In each small screw drive of a prosthetic hand a round nut slides in a tube, and this part stops the nut from turning and ends its stroke. It goes in from outside through 3 mm of M3 x 0.5 thread and may not stand proud. Measured inward from that outer face, the tube's wall starts at 3 mm, with a 2.1 mm hole countersunk at 90 degrees to 3 mm. The nut's surface lies 4 mm in, and the floor of its closed keyway, 2.1 mm wide, 5.3 mm in. The tube must also be locked in place by the same part. At the end of a stroke the nut hits with up to 385 N. With five drives in a hand, the yearly need is 1,000.

Three jobs along one axis give three turned zones. The first 3 mm is M3 thread, headless, with a 1.5 mm hexagon socket, so it sits flush. Then a 90 degree cone seats in the tube's countersink: it locks the tube, sets its angle and fixes how deep the screw goes. Last comes a plain dog 2 mm in diameter, 0.1 mm narrower than the keyway.

The whole screw is 5.1 mm long. With the cone seated, the dog ends 0.2 mm above the keyway's floor, so the dog can't clamp the nut, and it still reaches about 1.1 mm into it. The cone could: the tube's wall is only 1 mm thick, and a hard turn of the key would dent it onto the nut. So the screw is tightened to 0.1 N m and no more, and thread lock keeps it there. At 385 N the dog sees 123 MPa in shear, with bending on top, and it is struck at every end stop. That is why I take 420 stainless and harden it. Dog, cone and thread are turned in one chucking to keep them in line.

The model, in CadQuery:

```python
"""Guide screw."""

import math
import cadquery as cq

CHIP_ROOM = 0.3
PIVOT_KEY = 1.5
SPIGOT_D = 9
KEYWAY_R = 2.2
GUIDE_THREAD, DOG_D = 3, 2
LOBE = 15


def turned(profile):
    """A half section (radius, z), revolved about z."""
    return cq.Workplane("XZ").polyline(profile).close().revolve(360, (0, 0, 0), (0, 1, 0))


def key_socket(flats):
    """Room for a hexagon key, as deep as it is wide, and the end of the hole drilled for the broach."""
    r = flats / 2 - 0.01
    room = cq.Workplane("XY").polygon(6, flats / math.cos(math.radians(30))).extrude(-flats)
    return room.union(turned([(0, 0), (r, 0), (r, -flats - CHIP_ROOM), (0, -flats - CHIP_ROOM - 0.36 * r)]))


GUIDE_SHANK, GUIDE_L = (LOBE - SPIGOT_D) / 2, LOBE / 2 - KEYWAY_R - 0.2


def guide_profile():
    """Seated with its cone in the housing, at 0.1 N m, it leaves the plain dog 0.2 clear of the keyway's floor."""
    dog, r = DOG_D / 2, GUIDE_THREAD / 2
    return [(dog - 0.15, -GUIDE_L), (dog, 0.15 - GUIDE_L), (dog, dog - r - GUIDE_SHANK), (r, -GUIDE_SHANK), (r, 0)]


guide = turned([(0, -GUIDE_L), *guide_profile(), (0, 0)]).cut(key_socket(PIVOT_KEY))

result = guide
```
